Each arm of a spraying drone carries a light boom below it on two upright posts. This joint connects post and boom.

Both are aluminium tubes of 28 mm. The boom is level; the post comes down onto it at a right angle and ends 20 mm above the boom's axis. The boom slides in lengthwise and has to be turned and shifted until its hinge pin is parallel to the arm's and equally far out; the two stand 32.5 mm apart sideways. Then it must stay there for good.

The more heavily loaded joint carries about 50 N at rest and 200 N when the empty drone climbs at full thrust, up or down along the post. It gets wet with crop chemicals and shakes with the rotors. Two per arm on six arms make 288 a year.

The boom has to move first and hold later, so the joint grips it with a split collar. The bore is 28.4 mm and 40 mm long. An M5 screw through two lugs draws the 4 mm slit together once the hinge stands where it should, and it holds the boom while glue sets in the collar.

The post goes 30 mm deep into a 28.5 mm socket and is bonded there. At 200 N the glue sees 200 / (π × 28 × 30) = 0.08 MPa, so the walls of about 4 mm are there for stiffness and knocks. A 5.8 mm floor between socket and collar gives the post its stop, and a chamfer at the mouth leads it in.

The lugs are 18 mm wide, room for 15 mm washers that spread the screw's load on the nylon. Socket, collar and lugs in one piece suit powder printing, in PA12, without a mould. But printed bores of this size scatter by about 0.3 mm either way. With a play of only 0.1 and 0.2 mm some would come out too small for their tubes and need reaming, so both bores are drawn 0.3 mm larger. The collar then comes out at 28.1 to 28.7 mm and the socket at 28.2 to 28.8 mm, and every tube goes in.

The socket stiffens the collar's lower half, so only the two sides above it swing in. In the widest collar they have to come down 0.7 mm at the top to press on the boom. They turn about their feet, 16.4 mm to each side, so the lugs' tips, 34.5 mm above the feet, close by about 2 × 34.5 × 0.7 / 16.4 = 2.9 mm. A 2 mm slit would shut before that; one of 4 mm doesn't. The glue is a gap-filling epoxy paste, since it has up to 0.4 mm to fill on each side of the post.

The part in CadQuery (millimetres):

```python
"""Boom tee, drawn upside down: z = 0 is the boom's axis, and +z points to the ground on the drone."""

import cadquery as cq

BOND = 0.5  # glue gap on a diameter; 0.2 is left if the bore prints 0.3 small
CLEAR = {3: 3.4, 4: 4.5, 5: 5.5, 6: 6.6, 8: 9}
BOOM_D = 28
TEE_L, TEE_WALL, TEE_DEPTH, TEE_LUG, SLIT, COLLAR_PLAY = 36, 4.5, 30, (18, 15), 4, 0.4  # the slit lets even the widest print grip


def lug_z(d):
    """Height of a collar's clamp screw over the axis of its tube."""
    return d / 2 + TEE_WALL + 7


def clamp_lugs(part, d, x, length):
    """Two lugs on top of a collar, with the slit between them and the screw's hole."""
    lug = cq.Workplane("XY", origin=(x, 0, d / 2)).box(
        TEE_LUG[0], TEE_LUG[1], lug_z(d) - d / 2, centered=(True, True, False)
    )
    screw = cq.Workplane("XZ", origin=(x, 0, lug_z(d)))
    lug_end = screw.circle(TEE_LUG[0] / 2).extrude(TEE_LUG[1] / 2, both=True)
    slit = cq.Workplane("XY", origin=(x, 0, 0)).box(length, SLIT, 2 * d, centered=(True, True, False))
    screw_hole = screw.circle(CLEAR[5] / 2).extrude(TEE_LUG[1] / 2, both=True)
    return part.union(lug).union(lug_end).cut(slit).cut(screw_hole)


def tee(d):
    """A collar along x, with a socket for a post below."""
    seat = d / 2 + 6
    post = cq.Workplane("XY").circle(TEE_L / 2).extrude(-(seat + TEE_DEPTH))
    socket = cq.Workplane("XY", origin=(0, 0, -seat)).circle((BOOM_D + BOND) / 2).extrude(-TEE_DEPTH)
    return (
        cq.Workplane("YZ")
        .circle(d / 2 + TEE_WALL)
        .extrude((TEE_L + 4) / 2, both=True)
        .union(post)
        .cut(socket)
        .faces("<Z")
        .edges(cq.selectors.RadiusNthSelector(0))
        .chamfer(0.8)
    )


boom = cq.Workplane("YZ").circle((BOOM_D + COLLAR_PLAY) / 2).extrude(TEE_L, both=True)

result = clamp_lugs(tee(BOOM_D), BOOM_D, 0, 2 * TEE_L).cut(boom)
```
